Solder wire comes on plastic spools with a 12.3 mm bore, 41 mm wide and 270 g when full. One spool must turn freely on a horizontal axle beside a moving robot head, while the feeder draws wire from it with at most 10 N. The operator changes spools several times a week and should need no tool.

The axle stands out from a vertical 3 mm sheet that has a 5.5 mm hole for it, reached from behind. The room in front of the sheet is open. An M5 x 8 cap screw goes into the axle's free end. The spool must not creep off while the head jerks from side to side. 300 a year, indoors.

Drawn 6061-T6 bar, 12 mm in diameter, already runs freely in a 12.3 mm bore, so only the ends and one groove are machined. The pin is 88 mm long. An M5 thread, 10 mm deep, takes the screw from behind the sheet, and the far end has the same thread.

A spring clip or nut would need a tool or get lost. Instead there is a groove 2.5 mm wide and 1 mm deep, starting 42 mm from the sheet, just beyond the 41 mm spool. An O-ring in it stands out to 15 mm across. That stops the spool's bore, yet fingers can roll it off.

Spool and wire load the pin with at most 13 N: the spool's 3 N about 21 mm from the sheet, and the wire's 10 N up to 39 mm, when it unwinds at the far flange. Round the M5 thread that gives (3 x 21 + 10 x 39) / 165 = 2.7 MPa, so aluminium is ample and keeps the moving head light.

The model, in CadQuery:

```python
"""Spool pin."""

from math import radians, tan
import cadquery as cq

PITCH = {2: 0.4, 3: 0.5, 4: 0.7, 5: 0.8, 6: 1, 8: 1.25, 10: 1.5, 16: 2}
LEAD_IN = 0.5
SPOOL_PIN_D = 12
SPOOL_PIN_L = 88
SPOOL_RING = (10, 2.5, 42)


def tap(m, depth):
    """Blind threads, drilled three pitches deeper."""
    core_r = (m - PITCH[m]) / 2
    drilled = depth + 3 * PITCH[m]
    return (
        cq.Workplane("XZ")
        .polyline([(0, 0), (m / 2, 0), (m / 2, depth), (core_r, depth), (core_r, drilled), (0, drilled + core_r / tan(radians(70)))])
        .close()
        .revolve(360, (0, 0, 0), (0, 1, 0))
    )


r, (groove_d, groove_w, groove_at) = SPOOL_PIN_D / 2, SPOOL_RING  # groove for an O-ring that fingers roll on and off
groove = cq.Workplane("XY", origin=(0, 0, groove_at)).circle(r + 1).circle(groove_d / 2).extrude(groove_w)
thread = tap(5, 10)

pin = (
    cq.Workplane("XY")
    .circle(r)
    .extrude(SPOOL_PIN_L)
    .faces("<Z or >Z")
    .edges()
    .chamfer(LEAD_IN)
    .cut(groove)
    .cut(thread)
    .cut(thread.mirror("XY", (0, 0, SPOOL_PIN_L / 2)))
)

result = pin
```
